- Job: one of two side plates that carry a pair of load rollers at the end of a pallet stacker's support leg.
- Datum: the rollers' common pivot axis, 44 mm above the floor.
- Leg: a steel bar 90 wide, from 20 below to 30 above the datum, ending 100 behind it. The plates stand against its sides.
- Tip: a block 90 wide and 50 high closes the leg from 95 to 125 ahead.
- Pivot: a 20 mm pin crosses both plates. The rocker on it may tip about 4° each way; an M10 screw, 27 ahead and 6 up, enters a 14 mm hole in the rocker to stop it.
- Load: 3.9 kN upward at the pivot, per plate.
- Room: fork stiffeners end 200 behind the datum; the lowered fork is 34 above it.
- Indoor floors with dust and grit; 800 a year.

The rollers and their rocker need the full width between the plates, so each plate must carry its load past the end of the leg as a short beam. From pivot to leg end is 100 mm: 3.9 kN × 100 = 390 Nm. A plate 10 thick and 50 high has a modulus of 4,167 mm³, which gives 94 MPa. S355 takes that easily, and the plate stays level with the leg above and below.

It runs from 190 behind the pivot to 125 ahead. That gives 90 mm of overlap for welding to the leg, stops 10 short of the fork stiffeners, and ends flush with the front of the tip block. The rear corners taper by 8 over 40.

The outline is laser-cut. The 20 mm pivot hole and the M10 thread are finished after welding, in line through both plates of a leg, because weld shrinkage would otherwise set the pin askew. Paint protects it.

CAD program (CadQuery, mm):

```python
"""Leg cheek."""

import cadquery as cq

SLAB_Z, SLAB_T = 24, 50
SLAB_TOP = SLAB_Z + SLAB_T
CHEEK_T = 10
CHEEK_Y = (960, 1275)
AXLE_Y = 1150
PIVOT_Z = 44
PIVOT_D = 20
ROCKER_STOP = (27, 6)
STOP_SCREW = (10, 16)

start, end, low, high = CHEEK_Y[0] - AXLE_Y, CHEEK_Y[1] - AXLE_Y, SLAB_Z - PIVOT_Z, SLAB_TOP - PIVOT_Z
cheek = (
    cq.Workplane("YZ")
    .polyline([(start, low + 8), (start + 40, low), (end, low), (end, high), (start + 40, high), (start, high - 8)])
    .close()
    .extrude(CHEEK_T)
    .edges("|X and >Y")
    .fillet(8)
)
cheek = cheek.cut(cq.Workplane("YZ").circle(PIVOT_D / 2).extrude(CHEEK_T))
cheek = cheek.cut(cq.Workplane("YZ").center(*ROCKER_STOP).circle(STOP_SCREW[0] / 2).extrude(CHEEK_T))

result = cheek
```
